A belt links the two axles on each side of a mower, at equal speed. Design one pulley that fits both axles; it is turned end for end on the second. Four per mower makes 20,000 a year.

The belt is HTD, 5 mm pitch, 9 mm wide, 450 mm long, for axles 165 mm apart. Measure from the belt's middle plane, in mm. The 15 mm axles have a 3 mm cross hole at 9.5 on one side of it. On the driven axle a bearing's inner ring, 17.9 across, ends at 8.5 on the other side; the pulley must keep that ring from creeping out. On the second axle, a shoulder of 18 mm faces the pulley 13.6 from the plane, on the cross hole's side.

The cover leaves 23 mm of radius. The belt must slide on sideways after the first pulley is in place. Peak torque is 4 N m. The space is closed and runs dry.

Equal speed and a 450 mm belt on 165 mm centres leave 450 - 330 = 120 mm for the two half turns, so 24 teeth. Acetal runs dry against the belt and moulds the teeth to size, which suits 20,000 a year.

There is a flange on one side only, so that the belt can slide on. Because the second pulley is turned round, its flange guards the belt's other edge. The flange's radius is 21.5 mm, inside the 23 mm allowed.

The hub runs 13.5 mm out, to meet the shoulder on the second axle. A spring pin crosses it at 9.5 mm. At 4 N m the pin presses the hub's wall with about 214 N on 9.9 mm², or 22 MPa, which acetal carries. On the other side a short nose ends 0.1 mm from the bearing's inner ring and keeps it in place.

The body is hollowed between hub and teeth to keep the walls even. The pin's hole is drilled after moulding, since it lies across the draw.

The part in build123d (millimetres):

```python
"""Pulley."""

import math
from build123d import *

AXLE_D = 15
TEETH = 24
BELT_PITCH = 5
PULLEY_R = TEETH * BELT_PITCH / (2 * math.pi) - 0.57
GROOVE_DEPTH, GROOVE_R, GROOVE_FLARE, TOOTH_TIP_R = 2.2, 1.6, 6, 0.5  # HTD 5M pulley groove
PULLEY_FACE, PULLEY_FLANGE, PULLEY_HUB, PULLEY_NOSE, PIN_D, PIN_AT = 10, 1.5, 22, 1.9, 3, 9.5
PULLEY_END = PIN_AT + 4


def slope(degrees):
    return math.tan(math.radians(degrees))


def cone(radius, z0, z1, draft, at=(0, 0)):
    """A round boss or hole from z0, where it has that radius, narrowing toward z1."""
    high, base = abs(z1 - z0), Plane((*at, z0), z_dir=(0, 0, z1 - z0))
    return Solid.make_cone(radius, radius - high * slope(draft), high, base) if draft else Solid.make_cylinder(radius, high, base)


def turned(profile):
    """A solid of revolution about z from (r, z) corners; a third size rounds that corner."""
    with BuildPart() as p:
        with BuildSketch(Plane.XZ) as section:
            Polygon(*(corner[:2] for corner in profile), align=None)
            for r, z, radius in (corner for corner in profile if len(corner) == 3):
                fillet(section.vertices().sort_by_distance((r, z, 0))[0], radius)
        revolve(axis=Axis.Z)
    return p.part


def pulley_teeth(less):
    """The toothed section, smaller all round by less."""
    flank, radius, bottom = Vector(1, 0).rotate(Axis.Z, GROOVE_FLARE), GROOVE_R + less, PULLEY_R - GROOVE_DEPTH - less
    root = Vector(bottom + radius, 0) + flank.rotate(Axis.Z, 90) * radius
    tip = root + flank * GROOVE_DEPTH
    with BuildSketch() as groove:
        with BuildLine():
            ThreePointArc(root, (bottom, 0), (root.X, -root.Y))
            Polyline(root, tip, (tip.X, -tip.Y), (root.X, -root.Y))
        make_face()
    with BuildSketch() as teeth:
        Circle(PULLEY_R - less)
        with PolarLocations(0, TEETH):
            add(groove.sketch, mode=Mode.SUBTRACT)
        fillet(teeth.vertices().filter_by(lambda v: math.hypot(v.X, v.Y) > PULLEY_R - less - 0.01), TOOTH_TIP_R - less)
    return teeth.sketch


def pulley_moulding():
    """Origin in the belt's middle plane. Flange and nose lie toward -z and the hub toward +z, so that the belt slides on from the hub's side."""
    half, back = PULLEY_FACE / 2, -PULLEY_FACE / 2 - PULLEY_FLANGE
    with BuildPart() as p:
        loft([Pos(0, 0, z) * pulley_teeth(less) for z, less in ((-half, 0), (half, 0.1))], ruled=True)
        add(turned([(0, half), (14.2, half), (14, 1.3 - half), (0, 1.3 - half)]), mode=Mode.SUBTRACT)
        add([cone(PULLEY_R + 3, -half, back, 1), cone(PULLEY_HUB / 2 + 0.15, -half, PULLEY_END, 0.55), cone(8.8, back, back - PULLEY_NOSE, 1)])
        add([cone(AXLE_D / 2 + 0.08 + abs(z + half) * slope(0.55), z, -half, 0.55) for z in (PULLEY_END, back - PULLEY_NOSE)], mode=Mode.SUBTRACT)
    return p.part


with BuildPart() as p:
    add(pulley_moulding())
    with Locations(Pos(0, 0, PIN_AT) * Rot(90, 0, 0)):
        Cylinder(PIN_D / 2, 30, mode=Mode.SUBTRACT)

result = p.part
```
